A thin rail runs under an underwater scooter and ends in a pocket below its right thruster ring. This part sits inside the ring and holds the rail's end up against it.

Measure from the ring's axis, x outward and z up. The ring's bore has a radius of 57.5 to 58.0 mm here, widening rearward by 0.9°. Two holes of about 7 mm pass through its wall at x -31, 20 mm apart fore and aft. The rail's upper face lies at about z -54 there and falls outward by 8.3°. Two 3 × 12 mm countersunk screws for plastics come up through the rail, heads flush at z -57.7. A duct of 47.5 mm radius, on the same axis, must stay clear. In the worst case the joint takes one thruster's whole 44 N fore and aft, in salt water. We need 10,000 a year.

Screws driven into the ring's thin wall would have little thread, so I put the thread in a separate block on the far side and clamp the wall between block and rail. It is moulded in PC-ABS.

The block is a 31 mm long slice of a 9.2 mm radius cylinder, cut on its underside to the bore's own curve, so it beds on the wall over its whole length. It stands about 5 mm proud of the bore and leaves another 5 mm to the duct. The ends are rounded by 2.5 mm.

Two 6.3 mm spigots go down through the wall's holes and take any fore-and-aft slip once the clearance is used up. They stop at least 0.3 mm above the rail; if they touched it, the screws would pull on the spigots and not clamp the wall. The 2.2 mm pilot holes run up through them into the block, which gives each screw about 8 mm including its point.

The part in OpenSCAD (millimetres):

```openscad
// Right cleat, seen from the front. Lies in the ring's bore; the rail's screws draw it down.
//
// The origin is midway between the screws, 31 inboard of the ring's axis and 71.5 below it; x outward, y rearward, z up.

$fn = 96;
eps = 0.01;

RING_X = 201.5;
RING_Z = 71.5;
RING_BORE_R = 56.3;
RING_HALF = 32;  // half its length
RING_LIP = 28;  // the bore is narrowest this far ahead of the middle
RAIL_ARCH = [32.8, 510, 8.3];
TONGUE_T = 3.8;  // the rail's end, which lies in a pocket of the ring's foot
PILOT = 2.3;  // for 3 mm screws
PIN_DRAFT = 0.6;
CLEAT_X = 170.5;
CLEAT_PITCH = 20;
CLEAT_LENGTH = 31;
CLEAT_SPIGOT = 6.4;
CLEAT_CROWN = [168, 19.5, 9.2];  // x, z and radius of the bump inside the ring
CROWN_FILLET = 2.5;

// Height of an arc that runs out into two straight flanks.
function arch_z(arch, x) =
    let (top = arch[0], radius = arch[1], fall = arch[2],
         knee = min(abs(x), radius * sin(fall)))
    top - radius + sqrt(radius ^ 2 - knee ^ 2) - (abs(x) - knee) * tan(fall);

x = CLEAT_CROWN[0];
z = CLEAT_CROWN[1];
r = CLEAT_CROWN[2];
foot = arch_z(RAIL_ARCH, CLEAT_X - CLEAT_SPIGOT / 2) + TONGUE_T + 0.3;

// A drafted boss or core pin along z: d at its tip, growing toward its root.
module post(d, tip, root, draft = PIN_DRAFT) {
    length = abs(root - tip);
    translate([0, 0, tip])
        rotate([root < tip ? 180 : 0, 0, 0])
            cylinder(h = length, r1 = d / 2, r2 = d / 2 + length * tan(draft));
}

// The bore behind the inlet lip, widening toward the rear.
module ring_bore() {
    wide = RING_BORE_R + 1.1;
    length = RING_LIP + RING_HALF + 17;
    translate([RING_X, 3 - RING_LIP, RING_Z])
        rotate([-90, 0, 0])
            cylinder(h = length, r1 = wide, r2 = wide + length * tan(0.9), $fn = 480);
}

// A round bar along y with rounded ends.
module crown() {
    translate([x - CLEAT_X, 0, z])
        rotate([90, 0, 0])
            rotate_extrude()
                intersection() {
                    offset(r = CROWN_FILLET)
                        square([2 * (r - CROWN_FILLET), CLEAT_LENGTH - 2 * CROWN_FILLET], center = true);
                    translate([0, -CLEAT_LENGTH / 2 - eps])
                        square([r + eps, CLEAT_LENGTH + 2 * eps]);
                }
}

module at_screws() {
    for (y = [-CLEAT_PITCH / 2, CLEAT_PITCH / 2])
        translate([0, y, 0])
            children();
}

difference() {
    union() {
        intersection() {
            crown();
            translate([-CLEAT_X, 0, 0])
                ring_bore();
        }
        at_screws()
            post(CLEAT_SPIGOT - 0.1, foot, z + 6.9);
    }
    at_screws()
        post(PILOT - 0.1, z + r - 2, foot - 1, 0.5);
}
```
